Please design the body of a hand-held paint spray gun: it is the handle and carries all air and paint passages. Coordinates are x behind the trigger pivot and z above the needle axis, in mm.

- Pivot: 4 mm pin at (0, 25), boss 14.2 wide.
- Front face, x −54.5: nozzle M20×1, retaining ring M33×1.5 outside; 13 mm gasket seat at x −43.
- Packing screw: M8×0.75 from x −21.5.
- Needle's guide bush: 11 and 12 mm seats between x 14.5 and 39.5.
- Air valve, z −16: M12×1 from x 55.5, then 10 and 6.5 mm bores to x 14.5.
- Cup: M12×1 at (−27.4, 27.4), leaning back 28°.
- Fan valve: M10×1 at (−25, 12.5), 17 mm left of centre.
- Air inlet: G1/4 at (79.5, −125), facing down and 19° back.

Air reaches 6 bar; the trigger can pull the guide bush rearward with 346 N. It hangs on 8 mm rod. Quantity: 50,000 yearly.

Ports on several slants, all joined inside, suit a solid blank with straight drillings better than a casting with slanted cores and thick, pore-prone lumps. I forge it in 6061, aged to T6, parted on the middle plane with 3° of draft, and powder-coat it with threads and seats masked.

An 11.5 mm drilling takes air up the handle to the valve. A 4.2 mm riser climbs past the guide bush to a 7 mm drilling along the bridge, and 3 mm ports feed the front. The riser leans 15° so that the drill's chuck clears the front spur. The bridge and riser drillings have counterbored mouths for plugs.

The paint way is 5.5 mm and set back 2 mm in the cup port, to pass behind the gasket. Above the bridge drilling, a flared slot 9.5 mm high takes the hook. A blind 13 mm hole, 56 mm deep, removes about 20 g from the grip. Two spurs and shallow side recesses locate the hand.

CAD program (CadQuery, mm):

```python
"""Body."""

import cadquery as cq
from math import copysign, radians, sqrt, tan

DRAFT = 3  # the body is forged: as a die casting it would need walls over 7 mm and cores on three slants
DRILL_CONE = 0.3  # height of a 118 degree point, in diameters
RING_THREAD = (33, 1.5)
NOZZLE_THREAD = (20, 1)
PACKING_THREAD = (8, 0.75)
VALVE_THREAD = (12, 1)
CUP_THREAD = (12, 1)
HOUSING_THREAD = (10, 1)
INLET_THREAD, INLET_CORE = (13.16, 1.337), 11.8  # G1/4 to ISO 228; the air plug goes in with thread sealant
RELIEF = 2  # length of a thread's relief
FLANGE_X, HEAD_END, HEAD_HALF, HEAD_FLAT, HEAD_TOP, FLANGE_D = -47, -21.5, 13, 11.5, 16, 33
BLOCK_FRONT, BLOCK_END, BLOCK_TOP, HALF = 12.5, 55.5, 7.5, 8.5
BRIDGE_LOW, BRIDGE_HIGH, BRIDGE_END, BRIDGE_HALF, WEB_HALF, TOP_Z = 7, 18, 38.5, 6.5, 4.5, 35.5
SLOT_X, SLOT_R, SLOT_ROWS = 20.5, 4.5, [(0, 25, 24, 9.5), (2, 25, 24.4, 9.9), (7, 24, 27.5, 14.5)]  # rows: y, z, length, height
PIVOT_Z = 25
PIVOT_HALF = 7.1
PIN_HOLE = 4.2
LEAN, CUP_FOOT, BOSS_D, BOSS_L = 28, -42, 17.5, 31
FAN_X, FAN_BOSS_D, FAN_FACE = -25, 16, 17
VALVE_Z, VALVE_PAD_D, KNOB_PAD_D, STEM_BOSS_X, STEM_BOSS_D = -16, 15.5, 14, 7.5, 8
RAKE, INLET_RAKE, INLET_AT, INLET_D = 18, 19, (79.5, -125), 16.6
HEEL, GRIP_TOP, WAIST_W, GRIP_W = 6, 58, 19.5, 28.5  # along the handle, and ahead of the air tube
FRONT_SPUR, REAR_SPUR = ((46, -64.5, -80), (18.5, -74, -76.6)), ((48, -25.5, -39.5), (77, -26.4, -29))
BLENDS = [(-WAIST_W, 71.6, 4, 7.5, 90), (-GRIP_W, 54.3, 6, 6.5, -65), (HALF, 88.6, 3, 5, 90)]  # handle's face, centre along it, radius, half width, arc
DIMPLE_Z, DIMPLE_PITCH, DIMPLE, LABEL_AT, LABEL, RECESS = -36, 13.5, (10, 8.5), (-10, 35), (16, 41), 0.7
FACE_X, NOZZLE_TAP, PLENUM_X = -54.5, 7.5, -44.5  # the head's threaded end; the atomising air's room lies behind the nozzle's thread
GASKET_X, GASKET_ROOM, CHAMBER_D, CHAMBER_END = -43, 13, 7, -37
PAINT_D, PAINT_L, PAINT_BACK = 5.5, 28.5, 2  # the paint way is set back in the cup port, to pass behind the gasket
AIR_Z, BRIDGE_D, BRIDGE_L = 12.5, 7, 62
RISER_X, RISER_D, RISER_LEAN, RISER_FOOT, RISER_L = 27.8, 4.2, 15, 24, 35  # where it crosses the needle; it leans so that the drill's chuck passes the spur
BRIDGE_PLUG = (8, 4)
RISER_PLUG = (5, 2.5)
CORE_PORT, CORE_PORT_D, CORE_PORT_L, CORE_PORT_RISE = (5.3, 6.9), 3, 19, 12  # atomising air: y and z on the plenum's floor, size, slope
HORN_PORT, HORN_PORT_D, HORN_PORT_L = (-8, 9.8), 3, 28
FAN_SEAT, FAN_SEAT_D, FAN_CROSS = 5.5, 4, 7
PACKING_X = -30.5
FLOOR_X, SLEEVE_HOLE, GUIDE_MOUTH = 14.5, 8.5, 12.2
GUIDE_FRONT, GUIDE_REAR = (11, 23), (12, 39.5)  # the guide bush's seats: diameter and rear end; each land passes freely as far as its own
STEM_HOLE, GLAND_D, BUSH_D, BUSH_BORE = 4.5, 6.5, 10, (26, 33.5)  # the air valve's bore, from the front
CUP_TAP, INLET_TAP, VALVE_TAP, FAN_TAP, PACKING_TAP = 8.5, 14.5, 20.5, 8, 7
TUBE_D, TUBE_L = 11.5, 108  # one drilling from the inlet into the air valve's chamber
POCKET_AHEAD, POCKET_D, POCKET_L = 17, 13, 56  # the grip's hollow
SEAL_GAP, LEAD_IN = 1.2, 0.3  # room for a 1.5 mm O-ring, and the chamfer that it passes
NEEDLE_D = 3
VALVE_NECK = 10
HOUSING_NECK = 8.4
BOSS = cq.Location((CUP_FOOT, 0, 0), (0, 1, 0), LEAN) * cq.Location((0, 0, BOSS_L))  # z out of the cup port
GRIP = cq.Location((INLET_AT[0], 0, INLET_AT[1]), (0, 1, 0), -RAKE)  # z up the handle
INLET = GRIP * cq.Location((0, 0, 0), (0, 1, 0), RAKE - INLET_RAKE) * cq.Location((0, 0, 0), (1, 0, 0), 180)  # z out of the air port
FAN = cq.Location((FAN_X, -FAN_FACE, AIR_Z), (1, 0, 0), 90)  # z out of the fan port


def rearward(x, z=0):
    return cq.Location((x, 0, z), (0, 1, 0), 90)


def forward(x, z=0, y=0):
    return cq.Location((x, y, z), (0, 1, 0), -90)


def on_grip(across, along):
    point = (GRIP * cq.Location((across, 0, along))).toTuple()[0]
    return point[0], point[2]


def core_d(thread):
    return thread[0] - thread[1]


def relief_d(thread):
    return round(thread[0] - 1.4 * thread[1], 1)


def turned(outline):
    """A body of revolution about z, from (diameter, z) with z rising."""
    closed = [(0, outline[0][1]), *outline, (0, outline[-1][1])]
    points = list(dict.fromkeys((d / 2, z) for d, z in closed))
    return cq.Workplane("XZ").polyline(points).close().revolve(360, (0, 0, 0), (0, 1, 0)).val()


def bore(place, *steps):
    """The room of a stepped hole that goes in against place's z, from (diameter, depth)."""
    return turned([(d, -depth) for d, depth in reversed(steps)]).moved(place)


def drilled(d, depth, start=-1):
    return [(d, start), (d, depth), (0, depth + DRILL_CONE * d)]


def tapped(thread, depth, run_out, start=-1):
    return [(thread[0], start), (thread[0], depth), (core_d(thread), depth), (core_d(thread), depth + run_out)]


def seal_room(neck):
    """The counterbore round an O-ring that sits on a neck behind a thread."""
    d = neck + 2 * SEAL_GAP
    return [(d + 2 * LEAD_IN, 0), (d, LEAD_IN), (d, RELIEF)]


def screw_outline(thread, tip, shoulder):
    """Turned outline of a thread that runs from its tip up to a shoulder."""
    d, pitch = thread
    neck = relief_d(thread)
    return [(d - 1.4 * pitch, tip), (d, tip + 0.7 * pitch), (d, shoulder - RELIEF), (neck, shoulder - RELIEF), (neck, shoulder)]


def rounded(points, corners):
    """A polygon with some of its corners rounded; corners: {index: radius}."""
    sketch = cq.Sketch().face(cq.Wire.makePolygon([cq.Vector(*point) for point in points], close=True))
    for k, radius in corners.items():
        sketch = sketch.reset().vertices(cq.selectors.NearestToPointSelector((*points[k], 0))).fillet(radius)
    return sketch.reset()


def pad(outline, half, edge, corners=None):
    """A drafted slab on both sides of the parting, from an outline in x and z; corners: {index: radius}."""
    side = rounded(outline, corners or {})
    # lofted, so that inner corners stay sharp all the way up
    top = side.wires().val().offset2D(-half * tan(radians(DRAFT)), "intersection")[0]
    return (
        cq.Workplane("XZ")
        .placeSketch(side.reset(), cq.Sketch().face(top).moved(cq.Location((0, 0, half))))
        .loft(ruled=True)
        .faces("<Y")
        .edges()
        .fillet(edge)
        .mirror("XZ", union=True)
    )


def spur(root, tip):
    """A finger rest: a wedge from the side, a tongue from above. Each end is (x, top, underside)."""
    sections = []
    for share in (0, 0.2, 0.4, 0.58, 0.74, 0.86, 0.95, 1):
        x, top, under = (a + share * (b - a) for a, b in zip(root, tip))
        half = (HALF - 0.15) * sqrt(1 - 0.88 * share**4)
        drop = half * tan(radians(DRAFT))
        points = [(0, top), (-half, top - drop), (-half, under + drop), (0, under), (half, under + drop), (half, top - drop)]
        section = cq.Wire.makePolygon([cq.Vector(*point) for point in points], close=True)
        section = section.fillet(1.8 - 0.9 * share, [corner for corner in section.Vertices() if abs(corner.X) > 1])
        sections.append(section.moved(cq.Plane.named("YZ", (x, 0, 0)).location))
    return cq.Solid.makeLoft(sections)


def blend(face, along, radius, half, arc):
    """The round between the handle and a spur's root, which fades out toward the sides."""
    ring = (
        cq.Workplane("XY")
        .moveTo(-copysign(radius + 3, face), 0)
        .ellipse(3, half)
        .revolve(abs(arc), (0, 0, 0), (0, copysign(1, arc), 0))
    )
    return ring.val().moved(GRIP * cq.Location((face + copysign(radius - 0.1, face), 0, along)))


HEAD_OUT = [*screw_outline(RING_THREAD, FACE_X, FLANGE_X), (FLANGE_D, FLANGE_X), (FLANGE_D, FLANGE_X + 1.5)]


def body_form():
    """The body before it is drilled."""
    shoulder = sqrt(HEAD_TOP**2 - HEAD_HALF**2)
    head = (
        cq.Workplane("YZ", origin=(FLANGE_X, 0, 0))
        .moveTo(-HEAD_HALF, 0)
        .threePointArc((0, -HEAD_HALF), (HEAD_HALF, 0))
        .lineTo(HEAD_HALF, shoulder)
        .threePointArc((0, HEAD_TOP), (-HEAD_HALF, shoulder))
        .close()
        .extrude(HEAD_END - FLANGE_X + 2)
        .intersect(pad([(-60, -22.5), (HEAD_END - 14, -22.5), (HEAD_END, -8.5), (HEAD_END, 25), (-60, 25)], HEAD_FLAT, 2.5))
        .union(turned([(BOSS_D - 8, 6 - BOSS_L), (BOSS_D, 10 - BOSS_L), (BOSS_D, -0.5), (BOSS_D - 1, 0)]).moved(BOSS))
    )
    # the cup boss's foot on the head's round top
    foot = cq.selectors.BoxSelector((FLANGE_X + 1, -10, 11), (HEAD_END - 0.8, 10, HEAD_TOP + 0.5), boundingbox=True)
    head = head.edges(foot).fillet(1.2)

    neck = on_grip(-WAIST_W, 112)
    block = pad([(BLOCK_FRONT, 15), (BLOCK_FRONT, -20.5), neck, on_grip(-WAIST_W, GRIP_TOP - 6), on_grip(0, GRIP_TOP - 6),
                 on_grip(0, 90), (BLOCK_END - 0.5, -32), (BLOCK_END - 0.5, 15)], HALF, 3.5, {2: 4})
    block = block.intersect(cq.Workplane("YZ").center(0, BLOCK_TOP - 100).slot2D(200, 2 * HALF + 2, 90).extrude(100))

    # Handle: the air tube at the back, the wider grip ahead of it
    lean = HALF * tan(radians(DRAFT))
    top = GRIP_TOP + 2
    roof = (  # draft on the grip's top
        cq.Workplane("YZ")
        .polyline([(0, top), (-2 * HALF, top - 2 * lean), (-2 * HALF, 0), (2 * HALF, 0), (2 * HALF, top - 2 * lean)])
        .close()
        .extrude(GRIP_W + 1, both=True)
    )
    heel = (  # draft on the heel
        cq.Workplane("YZ")
        .polyline([(0, HEEL), (-2 * HALF, HEEL + 2 * lean), (-2 * HALF, 0), (2 * HALF, 0), (2 * HALF, HEEL + 2 * lean)])
        .close()
        .extrude(GRIP_W + 1, both=True)
    )
    grip = (
        cq.Workplane("XY", origin=(0, 0, HEEL))
        .placeSketch(rounded([(-GRIP_W, 0), (lean - GRIP_W, -HALF), (-HALF / 2, -HALF), (-HALF / 2, HALF), (lean - GRIP_W, HALF)], {1: 6, 4: 6}))
        .extrude(top - HEEL)
        .intersect(roof)
    )
    handle = (
        cq.Workplane("XY", origin=(0, 0, HEEL))
        .moveTo(-HALF, -HALF)
        .lineTo(0, -HALF)
        .threePointArc((HALF, 0), (0, HALF))
        .lineTo(-HALF, HALF)
        .close()
        .extrude(92)
        .union(grip)
        .cut(heel)
    )
    body = (
        block.union(handle.val().moved(GRIP))
        .union(turned([(INLET_D, -HEEL - 1), (INLET_D, 0)]).moved(INLET))
        .union(spur(*FRONT_SPUR))
        .union(spur(*REAR_SPUR))
    )
    for sizes in BLENDS:
        body = body.union(blend(*sizes))
    for z, d in ((0, KNOB_PAD_D), (VALVE_Z, VALVE_PAD_D)):
        body = body.union(turned([(d, -6), (d, 0)]).moved(rearward(BLOCK_END, z)))
    body = body.union(turned([(4, 0), (STEM_BOSS_D - 1, 0.1), (STEM_BOSS_D, 0.6), (STEM_BOSS_D, 9)]).moved(rearward(STEM_BOSS_X, VALVE_Z)))

    # Bridge, with the flared hanging slot, a thin web ahead of the pivot, and the trigger's boss
    body = body.union(pad([(FAN_X - 4, BRIDGE_LOW), (BLOCK_FRONT, BRIDGE_LOW), (BLOCK_FRONT, -2), (BRIDGE_END, -2), (BRIDGE_END, 24), (32, TOP_Z), (1, TOP_Z),
                           (-6, 26), (-8, BRIDGE_HIGH), (FAN_X - 4, BRIDGE_HIGH)], BRIDGE_HALF, 2.5, {4: 4, 5: 3.5, 6: 3.5, 7: 4, 8: 2.5}))
    body = body.union(pad([(-24, 12), (0, 12), (0, 31), (-24, 21)], WEB_HALF, 1.5))
    slot = [
        cq.Sketch().rect(length, height).vertices().fillet(SLOT_R).reset().moved(cq.Location((SLOT_X, z, y)))
        for y, z, length, height in [(-y, *sizes) for y, *sizes in SLOT_ROWS[:0:-1]] + SLOT_ROWS
    ]
    body = body.cut(cq.Workplane("XZ").placeSketch(*slot).loft(ruled=True))
    body = body.union(turned([(9, -PIVOT_HALF), (10, 0), (9, PIVOT_HALF)]).moved(cq.Location((0, 0, PIVOT_Z), (1, 0, 0), 90)))

    # Head, with the retaining ring's thread, flange and fan boss
    body = (
        body.union(head)
        .union(turned([*HEAD_OUT, (2 * HEAD_FLAT - 1, FLANGE_X + 3.5)]).moved(rearward(0)))
        .union(turned([(FAN_BOSS_D - 6, -FAN_FACE - 10), (FAN_BOSS_D - 1, -FAN_FACE - 6), (FAN_BOSS_D + 1.2, -FAN_FACE),
                       (FAN_BOSS_D - 0.6, 0)]).moved(FAN))
    )

    # Three dimples and a label recess on each side
    corners = ((-1, -1), (1, -1), (1, 1), (-1, 1))
    slant = DIMPLE[1] / 2 * tan(radians(RAKE))
    outlines = [[on_grip(LABEL_AT[0] + a * LABEL[0] / 2, LABEL_AT[1] + b * LABEL[1] / 2) for a, b in corners]]
    for k in range(3):
        z = DIMPLE_Z - k * DIMPLE_PITCH
        x = INLET_AT[0] - (z - INLET_AT[1]) * tan(radians(RAKE)) - 6
        outlines.append([(x + a * DIMPLE[0] / 2 - b * slant, z + b * DIMPLE[1] / 2) for a, b in corners])
    recesses = (
        cq.Workplane("XZ", origin=(0, HALF, 0))
        .placeSketch(*[rounded(outline, dict.fromkeys(range(4), 1)) for outline in outlines])
        .extrude(RECESS, taper=20)
    )
    return body.cut(recesses).cut(recesses.mirror("XZ"))


CORE_PORT_AT = forward(PLENUM_X, CORE_PORT[1], CORE_PORT[0]) * cq.Location((0, 0, 0), (0, 1, 0), -CORE_PORT_RISE)
HORN_PORT_AT = forward(FACE_X, HORN_PORT[1], HORN_PORT[0])
PAINT_AT = BOSS * cq.Location((PAINT_BACK, 0, 0))
RISER_AT = cq.Location((RISER_X, 0, 0), (0, 1, 0), RISER_LEAN + 180) * cq.Location((0, 0, RISER_FOOT))
BRIDGE_AT = rearward(BRIDGE_END, AIR_Z)
POCKET_AT = INLET * cq.Location((-POCKET_AHEAD, 0, -HEEL))
PIVOT_AT = cq.Location((0, -PIVOT_HALF, PIVOT_Z), (1, 0, 0), 90)
BUSH_LEAD = [(BUSH_D, BUSH_BORE[1] - 0.8), (BUSH_D + 2 * LEAD_IN, BUSH_BORE[1])]  # for the stem bush's O-ring


def plugged(plug, d, depth):
    return [(plug[0], -1), plug, *drilled(d, depth, plug[1])]


(front, step), (rear, mouth) = GUIDE_FRONT, GUIDE_REAR
body = body_form()
holes = [
    # Paint: cup port, nozzle's thread, gasket's recess, chamber and packing
    bore(BOSS, *tapped(CUP_THREAD, CUP_TAP, 2)),
    bore(PAINT_AT, *drilled(PAINT_D, PAINT_L)),
    bore(forward(FACE_X), *tapped(NOZZLE_THREAD, NOZZLE_TAP, PLENUM_X - FACE_X - NOZZLE_TAP), (GASKET_ROOM, PLENUM_X - FACE_X),
         (GASKET_ROOM, GASKET_X - FACE_X), *drilled(CHAMBER_D, CHAMBER_END - FACE_X, GASKET_X - FACE_X)),
    bore(rearward(HEAD_END), *tapped(PACKING_THREAD, PACKING_TAP, HEAD_END - PACKING_X - PACKING_TAP),
         (NEEDLE_D + 0.2, HEAD_END - PACKING_X), (NEEDLE_D + 0.2, HEAD_END - CHAMBER_END)),
    # Guide bush and air valve
    turned([(SLEEVE_HOLE, BLOCK_FRONT - 1), (SLEEVE_HOLE, FLOOR_X), (front, FLOOR_X), (front, step), (rear, step + DRILL_CONE),
            (rear, mouth), (GUIDE_MOUTH, mouth + 0.1), (GUIDE_MOUTH, BLOCK_END)]).moved(rearward(0)),
    turned([(STEM_HOLE, 0), (STEM_HOLE, FLOOR_X), (GLAND_D, FLOOR_X), (GLAND_D, BUSH_BORE[0] - DRILL_CONE * (BUSH_D - GLAND_D)),
            (BUSH_D, BUSH_BORE[0]), *BUSH_LEAD]).moved(rearward(0, VALVE_Z)),
    bore(rearward(BLOCK_END, VALVE_Z), *seal_room(VALVE_NECK), *tapped(VALVE_THREAD, VALVE_TAP, BLOCK_END - BUSH_BORE[1] - VALVE_TAP, RELIEF)),
    # Air: inlet, riser, bridge, fan valve and the two ports in the head
    bore(INLET, (INLET_THREAD[0], 0), (INLET_THREAD[0], INLET_TAP), (INLET_CORE, INLET_TAP), *drilled(INLET_CORE, INLET_TAP + 3)[1:]),
    bore(INLET, *drilled(TUBE_D, TUBE_L)),
    bore(RISER_AT, *plugged(RISER_PLUG, RISER_D, RISER_L)),
    bore(BRIDGE_AT, *plugged(BRIDGE_PLUG, BRIDGE_D, BRIDGE_L)),
    bore(FAN, *seal_room(HOUSING_NECK),
         *tapped(HOUSING_THREAD, FAN_TAP, FAN_FACE - FAN_SEAT - FAN_TAP, RELIEF), *drilled(FAN_SEAT_D, FAN_FACE + FAN_CROSS, FAN_FACE - FAN_SEAT)),
    bore(CORE_PORT_AT, *drilled(CORE_PORT_D, CORE_PORT_L, FACE_X - PLENUM_X)),
    bore(HORN_PORT_AT, *drilled(HORN_PORT_D, HORN_PORT_L)),
    # The grip's hollow and the trigger's pivot
    bore(POCKET_AT, *drilled(POCKET_D, POCKET_L)),
    bore(PIVOT_AT, (PIN_HOLE, 0), (PIN_HOLE, 2 * PIVOT_HALF)),
]
for hole in holes:
    body = body.cut(hole)

result = body
```
